One shaft works all valves and injectors of a six-cylinder diesel, at 750 rpm in oil, anticlockwise seen from the front. Distances run back from the block's front face.

- Seven bushes, bore 80, width 22 mm: first centre at 26.5, then every 197. The shaft enters endwise from the front; a plug closes the bore at 1,229.
- Cylinder centres: 125, then every 197; cylinder 1 is in front. Firing order 1-5-3-6-2-4.
- Tappets above the shaft have 24 mm rollers: injector on each centre (18 wide), intake 32 ahead, exhaust 32 behind.
- Valve lobes: lift 8 mm over 280 crank degrees, centred 240 (exhaust) and 480 (intake) after firing top centre. Lash must close gently.
- Injector lobe: lift 10 mm, held for 170 degrees, centred at 160. Load 10 kN.
- Drive gear: bore 50, keyway 10, from 6 to 36 mm ahead of the face. The keyway points straight up when cylinder 1 is at firing top centre.
- A pad in the gear cover, 36.3 mm ahead of the face, stops the shaft moving forward.
- 50 a year.

Endwise fitting governs the diameters. The highest lobe reaches 38 mm from the axis, so it passes through the 80 mm bushes. That leaves a base circle of 28 mm radius under a 10 mm lift.

Between lobes the shaft is 48 mm thick. An injector presses midway between two bushes: 10 kN × 197 mm / 4 = 490 N m, or 45 MPa. Contact is harsher. On the injector lobe's straight flank the roller makes 0.418 × √(10,000 × 210,000 / (18 × 12)) = 1,300 MPa. Hence 42CrMo4, nitrided and ground.

The valve lobes begin and end with ramps of 2.2 mm per radian, so the lash closes at 2.2 × 78.5 = 170 mm/s. All lobes are 20 mm wide, wider than any roller.

A 96 mm collar behind the gear is larger than the bushes and stops the shaft moving rearward. Bodies and journals are turned between centres and the 18 lobes milled, which suits 50 a year.

The part in FreeCAD (millimetres):

```python
"""Camshaft, as it stands at cylinder 1's firing top centre.

x runs forward along the axis from the block's rear face, so the front face is at 1,240; z is up.
"""

import math

import FreeCAD as App
import Part
from FreeCAD import Vector

GEAR_KEY = (10, 25, 5)  # DIN 6885 A: width, length and depth in the shaft
PITCH = 197
CYL_X = [130 + PITCH * k for k in range(5, -1, -1)]  # cylinder 1 is at the front
MAIN_X = [CYL_X[0] + PITCH / 2 - PITCH * k for k in range(7)]
FIRING = (1, 5, 3, 6, 2, 4)
PHASES = [-120 * FIRING.index(n) % 720 for n in range(1, 7)]  # crank degrees after firing top centre
BLOCK_L = 1240
BULKHEAD = 22
CAM_GEAR_SEAT = 50
PRESS = 0.04
RUN = 0.08
VALVE_AT = 32
VALVE_LIFT = 8  # valve lift 11
INJECTOR_LIFT = 10  # stroke 13.8
CAM_BASE = 28
CAM_JOURNAL = 80
VALVE_NOSE, VALVE_LOBE_SPAN, CAM_RAMP = 19, 140, 2.2  # ramps of 2.2 mm a radian take up the lash and seat the valves at 0.24 m/s
INJECTOR_NOSE, INJECTOR_DWELL = 15, 85  # the straight flank pumps 330 mm3 from 18 degrees before top centre to 14 after
LOBES = {"exhaust": (-VALVE_AT, 240), "injector": (0, 160), "intake": (VALVE_AT, 480)}  # place, and crank angle in the middle of full lift
GEAR_X = 1246
GEAR_W = 30
PX = Vector(1, 0, 0)
PZ = Vector(0, 0, 1)
BOTH = (-1, 1)


def polar(r, angle, centre=(0, 0)):
    return centre[0] + r * math.cos(math.radians(angle)), centre[1] + r * math.sin(math.radians(angle))


def bearing_of(a, b):
    return math.degrees(math.atan2(b[1] - a[1], b[0] - a[0]))


def wrap(*wheels):
    """The outline round wheels (centre, radius), taken anticlockwise."""
    spans = []
    for (a, ra), (b, rb) in zip(wheels, wheels[1:] + wheels[:1]):
        spans.append(bearing_of(a, b) - math.degrees(math.acos(round((ra - rb) / math.dist(a, b), 12))))
    edges = []
    for k, (centre, r) in enumerate(wheels):
        sweep_angle = (spans[k] - spans[k - 1]) % 360
        points = [Vector(*polar(r, spans[k - 1] + sweep_angle * f, centre), 0) for f in (0, 0.5, 1)]
        edges.append(Part.Arc(*points).toShape())
        to, r_to = wheels[(k + 1) % len(wheels)]
        ends = polar(r, spans[k], centre), polar(r_to, spans[k], to)
        if math.dist(*ends) > 1e-6:
            edges.append(Part.LineSegment(*[Vector(*p, 0) for p in ends]).toShape())
    return Part.Face(Part.Wire(edges))


def shaft(start, *steps, lead=1):
    """A shaft along x of (diameter, end) steps, with a lead-in on both ends and on each shoulder."""
    radii, places = [0, *(d / 2 for d, _ in steps), 0], [start, *(end for _, end in steps)]
    profile = []
    for place, before, after in zip(places, radii, radii[1:]):
        edge = min(lead, abs(after - before) / 2)
        if after > before:
            profile += [(place, before), (place, after - edge), (place + 2 * edge, after)]
        else:
            profile += [(place - 2 * edge, before), (place, before - edge), (place, after)]
    points = [Vector(x, r, 0) for x, r in profile]
    section = Part.Face(Part.makePolygon(points + points[:1]))
    return section.revolve(Vector(0, 0, 0), PX, 360)


def keyseat(key, x, d):
    """The closed keyway in the top of a shaft along x."""
    w, length, depth = key
    slot = wrap(*[((x + s * (length - w) / 2, 0), w / 2) for s in BOTH])
    slot.translate(PZ * (d / 2 - depth))
    return slot.extrude(PZ * (d / 2 + depth))


BULKHEADS = sorted(MAIN_X)
LIFTS = {"exhaust": VALVE_LIFT, "injector": INJECTOR_LIFT, "intake": VALVE_LIFT}


def lobe_outline(kind, nose):
    """A lobe with its middle toward the angle nose."""
    top = CAM_BASE + LIFTS[kind]
    if kind == "injector":
        crest = ((0, 0), top)
        sides = [(polar(top - INJECTOR_NOSE, nose + s * INJECTOR_DWELL / 2), INJECTOR_NOSE) for s in BOTH]
    else:
        crest = (polar(top - VALVE_NOSE, nose), VALVE_NOSE)
        sides = [(polar(CAM_RAMP, nose + s * (VALVE_LOBE_SPAN / 2 - 90)), CAM_BASE) for s in BOTH]
    return wrap(((0, 0), CAM_BASE), sides[0], crest, sides[1])


LOBE_W, CAM_JOURNAL_W, CAM_KEY = 20, BULKHEAD + 4, (GEAR_KEY, GEAR_X + GEAR_W / 2, CAM_GEAR_SEAT)


def cam_lobe(cylinder, kind):
    place, angle = LOBES[kind]
    face = lobe_outline(kind, 90 + (PHASES[cylinder] - angle) / 2)
    # x to y, y to z and z to x
    turn = App.Rotation(Vector(1, 1, 1), 120)
    face.Placement = App.Placement(Vector(CYL_X[cylinder] + place - LOBE_W / 2, 0, 0), turn)
    return face.extrude(PX * LOBE_W)


def camshaft_body():
    journals = [step for x in BULKHEADS for step in ((48, x - CAM_JOURNAL_W / 2), (CAM_JOURNAL - RUN, x + CAM_JOURNAL_W / 2))]
    return shaft(journals[0][1], *journals[1:], (48, BLOCK_L + 0.2), (96, GEAR_X), (CAM_GEAR_SEAT + PRESS, GEAR_X + GEAR_W), lead=0.5)


lobes = [cam_lobe(k, kind) for kind in ("exhaust", "intake", "injector") for k in range(6)]
part = camshaft_body().multiFuse(lobes)
part = part.cut(keyseat(*CAM_KEY))

result = part.removeSplitter()
Part.show(result)
```
